First of three segments of a toy dinosaur's tail. A fork inside it wags it ±12°; the next segment trails from it.

Origin: centre of the body pivot; x rearward, z up along that pivot, mm.
- Body lugs, 9.4 wide: z 13.9 to 17.3 inside this part, z −22.6 to −19 below it. A 5.2 pin with a 7 head enters from above; the head's underside stops at z 20.9. The body itself ends at x −5.
- The fork stands on this part's floor: a 2.2 tapping screw from below at x 9.5, a 3 peg at x 21.
- Next pivot: x 31.1, z 4.1, its top tilted 11° forward. The next segment's front, an ellipse 36 × 27, nests inside. Its pin tapers from 5 to 4.4. Head and 6.5 screw collar bear on this part, 16.6 above and 16 below that pivot's centre. This joint must swing loosely by about 13°.

Children pull tails: 67 N. It must look like one tapering tail. 100,000 a year.

A tapering tube does most of what is asked: it hides the fork, takes in the next segment and looks like a tail. Before its rims are cut back, it is an oval cone, 55 × 39 mm in front and 42 × 30 mm behind, in ABS with 1.5 mm walls. The taper lets a single core draw out of the front.

The pivot holes lie across that direction, so two slides form them, one above and one below. The two pivots are not parallel. I set the mould's axis between them, and lengthen the holes slightly to make up the difference.

The body pin's holes are 5.44 mm wide, for a close joint that follows the fork. Those of the next pin have 0.5 mm of play, so that the rear swings freely.

Small flat bosses on the curved skin give the pin heads and the fork's screw a square seat. The screw under the rear joint lies in a well. The rims fall back from the pivots, so the neighbours can turn without touching.

CAD program (CadQuery, mm):

```python
"""First ring. The origin is the centre of the body pivot; X points forward, the way the core draws, and the pivot's top leans 8 degrees rearward from Z."""

import math
import cadquery as cq

DRAFT = 1.0
PLAY = 0.24
COLLAR_D = 6.5
SCREW_HOLE = 2.6
LEAN = 30
TAIL_ROOT = -20  # u
TAIL_RING = [(-38.6, 41.4, 30, 27.6, 19.4), (-58, 32.4, 21, 25.4, 17.4), (-79, 23.6, 19, 21, 15.1)]
RING_LEAN, TAIL_JOINT, TAIL_LUG, TAIL_RELIEF, RING_WALL = 22, (-73.8, 25.6, 19), 9.4, 16, 1.5
TAIL_PLAY, TAIL_PIN, TAIL_WELL = 0.5, (4.4, 5), 2.2  # the rear joint hangs loosely on tapered pins, whose screws lie in wells
ROOT_PIN = 5.2
FORK_SCREW, FORK_PEG, FORK_PEG_D, FORK_SEAT = (-29.5, 0), (-41, 0), 3, 37.6  # in the torso's frame
TAIL_SEATS = [(-22.6, 20.9), (-16, 16.6)]  # the faces on which the heads of pins and screws lie, along each pivot


def leaning(x, z, lean):
    return cq.Location((x, 0, z), (0, 1, 0), -lean)


def up(distance):
    return cq.Location((0, 0, distance))


def position(location):
    return location.toTuple()[0]


BODY = leaning(0, 0, LEAN)  # X is u, Z is w
ROOT_PIVOT = BODY * cq.Location((TAIL_ROOT, 0, 55))
# The segment's own frame: on its front pivot, with X the way its core draws
TO_RING = (ROOT_PIVOT * leaning(0, 0, RING_LEAN - LEAN)).inverse
RING_PIVOTS = [TO_RING * ROOT_PIVOT, TO_RING * leaning(*TAIL_JOINT)]
SKEWS = [abs(math.tan(math.radians(lean - RING_LEAN))) for lean in (LEAN, TAIL_JOINT[2])]


def ring_body(wall=0.0):
    """The segment's cone, or the room inside it."""
    sections = []
    for way, (x, z, lean, half, high) in zip((0.5, 0, -0.5), TAIL_RING):
        middle = cq.Vector(way if wall else 0, 0, 0)
        ellipse = cq.Wire.makeEllipse(half - wall, high - wall, middle, cq.Vector(1, 0, 0), cq.Vector(0, 1, 0))
        sections.append(ellipse.moved(TO_RING * leaning(x, z, lean)))
    return cq.Solid.makeLoft(sections)


def ring_relief(joint):
    """The segment's rims fall back from its pivot lugs, so that the joint can swing."""
    way, lug = (-1 if joint else 1), TAIL_LUG / 2 + 0.8 * joint
    relief = math.tan(math.radians(3 if joint else TAIL_RELIEF))
    edge = [(way * 40, 60), (way * -60 * relief, 60), (way * -lug * relief, lug + 0.4), (way * lug, lug - 0.5)]
    return (
        cq.Workplane("XY")
        .polyline(edge + [(x, -y) for x, y in reversed(edge)])
        .close()
        .extrude(60, both=True)
        .edges("|Z")
        .filter(lambda e: abs(e.Center().y) < lug)
        .fillet(lug - 1.4)
        .val()
        .moved(RING_PIVOTS[joint])
    )


def slot(x, long, d, z0, height):
    """A pin of a side core, with rounded ends."""
    return (
        cq.Workplane("XY", origin=(x + 0.005, 0, z0))
        .rect(long + 0.01 + d, d)
        .extrude(height)
        .edges("|Z")
        .fillet(0.47 * d)
    )


def beyond(seat, distance):
    """The room on one side of a seat's plane."""
    return cq.Workplane(cq.Plane(seat)).rect(60, 60).extrude(distance)


# Each pivot hole, cut by a side core: its joint, its side, its middle (x, z), and its length along X
holes = []
for joint, pivot in enumerate(RING_PIVOTS):
    for side, seat in zip((-1, 1), TAIL_SEATS[joint]):
        depth = 4.2 if joint == 0 and side < 0 else 1.6
        x, _, z = position(pivot * up(seat - side * depth))
        holes.append((joint, side, x, z, 3.2 * SKEWS[joint]))

# The well for the screw under the rear joint
well_floor = RING_PIVOTS[1] * up(TAIL_SEATS[1][0] + 0.15)
well_x, _, well_z = position(well_floor * up(-TAIL_WELL / 2))

segment = cq.Workplane(obj=ring_body()).cut(ring_body(RING_WALL))
for joint in (0, 1):
    segment = segment.cut(ring_relief(joint))

# Bosses under the heads of pins and screws
seats = [
    (RING_PIVOTS[joint] * up(TAIL_SEATS[joint][1] - 0.15), side, x, z, TAIL_LUG - 1)
    for joint, side, x, z, _ in holes
    if side > 0
]
seats.append((well_floor * up(-TAIL_WELL), -1, well_x, well_z + 0.2, TAIL_LUG))
screw_seat = TO_RING * BODY * cq.Location((*FORK_SCREW, FORK_SEAT))
screw_x, _, screw_z = position(screw_seat)
seats.append((screw_seat, -1, screw_x, screw_z + 1.6, 6))
for seat, side, x, z, d in seats:
    cone = cq.Solid.makeCone(
        d / 2,
        d / 2 + 7.5 * math.tan(math.radians(DRAFT)),
        7.5,
        cq.Vector(x, 0, z + side * 4),
        cq.Vector(0, 0, -side),
    )
    boss = cq.Workplane(obj=cone).cut(beyond(seat, side * 30)).cut(ring_body(RING_WALL / 2))
    segment = segment.union(boss)

# Pivot holes
for joint, side, x, z, long in holes:
    d = TAIL_PIN[side > 0] + TAIL_PLAY if joint else ROOT_PIN + PLAY
    segment = segment.cut(slot(x, long, d, z - side * 2.6, side * 30))

# Screw well
well = slot(well_x, TAIL_WELL * SKEWS[1], COLLAR_D + 0.3, well_z + 3, -30)
segment = segment.cut(well.cut(beyond(well_floor, 30)))

# Holes for the fork's screw and peg
for at, w, d in (
    (FORK_SCREW, FORK_SEAT + 1.1, SCREW_HOLE + 0.1),
    (FORK_PEG, FORK_SEAT + 4.2, FORK_PEG_D + 0.3),
):
    x, _, z = position(TO_RING * BODY * cq.Location((*at, w)))
    segment = segment.cut(cq.Workplane("XY", origin=(x, 0, z + 2)).circle(d / 2).extrude(-32))

result = segment
```
